Camera heads have to mount on a slider's carriage and must not unscrew when the operator pans. This plate joins the two. Origin at the head's centre, on the carriage's top; x across the rail.

- Carriage: flat top, 100 mm wide, with T-slots for M6 nuts at x = ±37.
- Head: flat round base, 76 mm across, with a 3/8-16 thread 10 mm deep.
- Stud supplied: 3/8-16, 12.8 mm long under a flat head 17 mm across and 2 mm thick. It should enter the head by about 7 mm.
- Load: 25 kg, centre of mass 100 mm above the plate, also with the rail upright.
- Nothing but the stud may stand above the top face, as other gear is bolted there.
- The mounting face is at most 20 mm above the carriage.
- 40 a year.

Upright, 245 N acts 108 mm above the carriage and gives 26.5 Nm. I spread the four M6 screws 86 mm apart along the rail, so a pair sees about 308 N. The plate is milled from 6061, 100 × 126 mm and 8 mm thick.

The screws sit at (±37, ±43), and their recesses begin 49.7 mm from the centre, well outside the 38 mm radius of the head. The recesses are 14 mm wide and 4 mm deep, which sinks a button head and leaves 4 mm of metal under it.

The stud comes from below. Its head lies in an 18 mm recess, 2.2 mm deep, 0.2 mm clear of the carriage, and 2.2 + 12.8 - 8 = 7 mm stands out on top.

Three M5 threads on a 44 mm circle take set screws from below. They press on the head's base and lock it against turning. They are set before the plate goes onto the carriage.

The part in FreeCAD (millimetres):

```python
"""Adapter plate."""

import math
import FreeCAD as App
import Part
from FreeCAD import Vector

STUD_D = 9.525
CLEAR = {3: 3.4, 4: 4.5, 5: 5.5, 6: 6.6}
TEE_AT = 37
PLATE_W = 100
PLATE_L = 126
PLATE_T = 8
PLATE_SCREWS_AT = 43
PLATE_RECESS = (14, 4)
PLATE_SCREWS = [(sx * TEE_AT, sy * PLATE_SCREWS_AT) for sx in (-1, 1) for sy in (-1, 1)]
STUD_RECESS = (18, 2.2)
HEAD_LOCK_AT = 22
HEAD_LOCKS = [(HEAD_LOCK_AT * math.cos(math.radians(a)), HEAD_LOCK_AT * math.sin(math.radians(a))) for a in (90, 210, 330)]
Z = Vector(0, 0, 1)


def on_top(spots, z):
    return [Vector(x, y, z) for x, y in spots]


def bore(points, out, d, depth):
    """Cutters for holes that open toward out."""
    return [Part.makeCylinder(d / 2, depth, p, -out) for p in points]


plate = Part.makeBox(PLATE_W, PLATE_L, PLATE_T, Vector(-PLATE_W / 2, -PLATE_L / 2, 0))
corners = [e for e in plate.Edges if e.BoundBox.ZLength > PLATE_T / 2]
plate = plate.makeFillet(0.5, corners)

screws = on_top(PLATE_SCREWS, PLATE_T)
for cutter in bore(screws, Z, CLEAR[6], PLATE_T) + bore(screws, Z, *PLATE_RECESS):
    plate = plate.cut(cutter)

stud = [Vector(0, 0, 0)]
for cutter in bore(stud, -Z, STUD_D, PLATE_T) + bore(stud, -Z, *STUD_RECESS):
    plate = plate.cut(cutter)

for cutter in bore(on_top(HEAD_LOCKS, 0), -Z, 5, PLATE_T):
    plate = plate.cut(cutter)

result = plate.removeSplitter()
Part.show(result)
```
